Cooling air must not reach the mineral wool round a vacuum oven's chamber, and this piece closes the casing underneath, carries the rest of it (under 2 kg) and ties the chamber's front and rear supports together; 600 a year. It is lowered onto tabs with M4 nuts 162 mm each side of the middle, in two rows 261 mm apart that vary slightly with the welded chamber; hot legs 46 mm wide, centred 92 mm out, pass it 12.6 mm ahead of the front row (3.8 mm thick) and 13.8 mm behind the rear row (1.5 mm), and a 2.3 mm web 108 mm out runs from each front leg to 34 mm behind the front row. The top cover's sides, 374 mm apart inside, take 3.2 mm blind rivets 62.8 mm above the tabs, 3, 138 and 273 mm behind the front row; end covers, with inner faces 35.7 mm ahead of it and 311 mm behind, have rivets at the same height, 10 mm inside those faces.

Little load and a need to radiate little heat point to thin bright aluminium: 0.76 mm 5052, laser-cut, folded to a U and left bare.

The legs and webs are hot, and aluminium would spread their heat over the whole casing. Each slot therefore leaves 2 mm of air beside the metal that passes. At the front, leg and web slots run into each other, so the floor can be lowered over both.

The U is 374 mm wide outside and fits between the top cover's sides. Its own sides are 71.8 mm high, which puts the seam's rivets 9 mm below their edge. At both ends their upper corners are cut away, 18 mm high and 16 mm long, so that the end covers' rivets pass through two sheets and not three.

The four screw holes are 5.5 mm for M4, which takes up the chamber's scatter in length. The floor is 342.8 mm long, 2 mm short of each end cover, to clear the covers' bends.

The model, in FreeCAD:

```python
"""Jacket floor. Lies on the supports' tabs and ties them together; the legs and the webs (of the stays) pass it without touching.
Its y points up from the chamber's axis, which is 187.8 mm above the tabs. Its z points to the rear from the floor's middle, 137.7 mm behind the front row of screws."""

import FreeCAD as App
import Part
from FreeCAD import Vector

SIDES = (-1, 1)
THIN = 0.76
STOUT = 1.52
CLEAR = {3: 3.4, 4: 4.5, 5: 5.5, 6: 6.6}
RIVET_HOLE = 3.3
CHAMBER_X = 96
CHAMBER_L = 305
WALL = 4.76
CHAMBER_END = CHAMBER_X + CHAMBER_L
CHAMBER_BACK = CHAMBER_END + WALL
RIB_X = 124
EAR_Y = 92
EAR_W = 24
SUPPORT_SCREW_OUT = 13
STAY_T = 2.28
STAY_Y = 107
STAY_ROOT = 48
SLIDE_GAP = 3
FRONT_SUPPORT_X, REAR_SUPPORT_X = RIB_X - STAY_T, CHAMBER_BACK + SLIDE_GAP
BLANKET = 25
REAR_BLANKET = 20
JACKET, JACKET_LAP, JACKET_SET_BACK = 374, 18, 2  # inside, the overlap at its seams, and room for the end covers' bends
JACKET_X, JACKET_END = RIB_X - BLANKET, CHAMBER_BACK + 2 * REAR_BLANKET
JACKET_L, JACKET_OUT = JACKET_END - JACKET_X, JACKET + 2 * THIN
JACKET_MID = JACKET_X + JACKET_L / 2
RIVET_OUT = 125
SEAM_PITCH = 135
FLOOR_SCREW_Y = 162
FLOOR_H = JACKET_OUT / 2 - RIVET_OUT + JACKET_LAP / 2  # the sides reach up to the top cover's, which could not be deeper and still clear the press brake's ram
JACKET_AIR = 2


def trough(wide, deep, radius):
    """A block as long as the floor and level with its top, with its two long lower edges rounded."""
    length = JACKET_L - 2 * JACKET_SET_BACK
    bottom = FLOOR_H - JACKET_OUT / 2 - deep
    block = Part.makeBox(wide, deep, length, Vector(-wide / 2, bottom, -length / 2))
    edges = [e for e in block.Edges
             if abs(e.CenterOfMass.z) < 0.01 and abs(e.CenterOfMass.y - bottom) < 0.01]
    return block.makeFillet(radius, edges)


def slot(x, z, length, wide, turn=0):
    """Cutter for a slot through the floor, with its length taken between the centres of its ends."""
    a, r = length / 2, wide / 2
    outline = Part.Wire([
        Part.LineSegment(Vector(-a, 0, -r), Vector(a, 0, -r)).toShape(),
        Part.Arc(Vector(a, 0, -r), Vector(a + r, 0, 0), Vector(a, 0, r)).toShape(),
        Part.LineSegment(Vector(a, 0, r), Vector(-a, 0, r)).toShape(),
        Part.Arc(Vector(-a, 0, r), Vector(-a - r, 0, 0), Vector(-a, 0, -r)).toShape(),
    ])
    cutter = Part.Face(outline).extrude(Vector(0, -JACKET, 0))
    cutter.rotate(Vector(0, 0, 0), Vector(0, 1, 0), turn)
    cutter.translate(Vector(x, 0, z))
    return cutter


FLOOR_SCREWS = [(x, s * FLOOR_SCREW_Y) for x in (FRONT_SUPPORT_X + SUPPORT_SCREW_OUT, REAR_SUPPORT_X - SUPPORT_SCREW_OUT) for s in SIDES]
SEAM_RIVETS = [(s, k * SEAM_PITCH) for s in SIDES for k in (-1, 0, 1)]

part = trough(JACKET, FLOOR_H, 2 * THIN).cut(trough(JACKET - 2 * THIN, FLOOR_H - THIN, THIN))

for s in SIDES:
    for x, thick in ((FRONT_SUPPORT_X - STOUT, STOUT + STAY_T), (REAR_SUPPORT_X, STOUT)):
        part = part.cut(slot(s * EAR_Y, x + thick / 2 - JACKET_MID, 2 * EAR_W, thick + 2 * JACKET_AIR))
    part = part.cut(slot(s * (STAY_Y + STAY_T / 2), RIB_X + STAY_ROOT / 2 - JACKET_MID,
                         STAY_ROOT, STAY_T + 2 * JACKET_AIR, 90))

for x, y in FLOOR_SCREWS:  # wide, for the chamber's length as welded
    part = part.cut(Part.makeCylinder(CLEAR[5] / 2, JACKET, Vector(y, 0, x - JACKET_MID), Vector(0, -1, 0)))

for s in SIDES:  # clear of the end covers' rivets
    notch = Part.makeBox(2 * JACKET, 2 * JACKET_LAP, 2 * JACKET_LAP,
                         Vector(-JACKET, FLOOR_H - JACKET_OUT / 2 - JACKET_LAP, s * JACKET_L / 2 - JACKET_LAP))
    notch = notch.makeFillet(3, [e for e in notch.Edges if abs(e.CenterOfMass.x) < 0.01])
    part = part.cut(notch)

for s, z in SEAM_RIVETS:
    part = part.cut(Part.makeCylinder(RIVET_HOLE / 2, 3 * THIN,
                                      Vector(s * JACKET_OUT / 2, -RIVET_OUT, z), Vector(-s, 0, 0)))

result = part.removeSplitter()
Part.show(result)
```
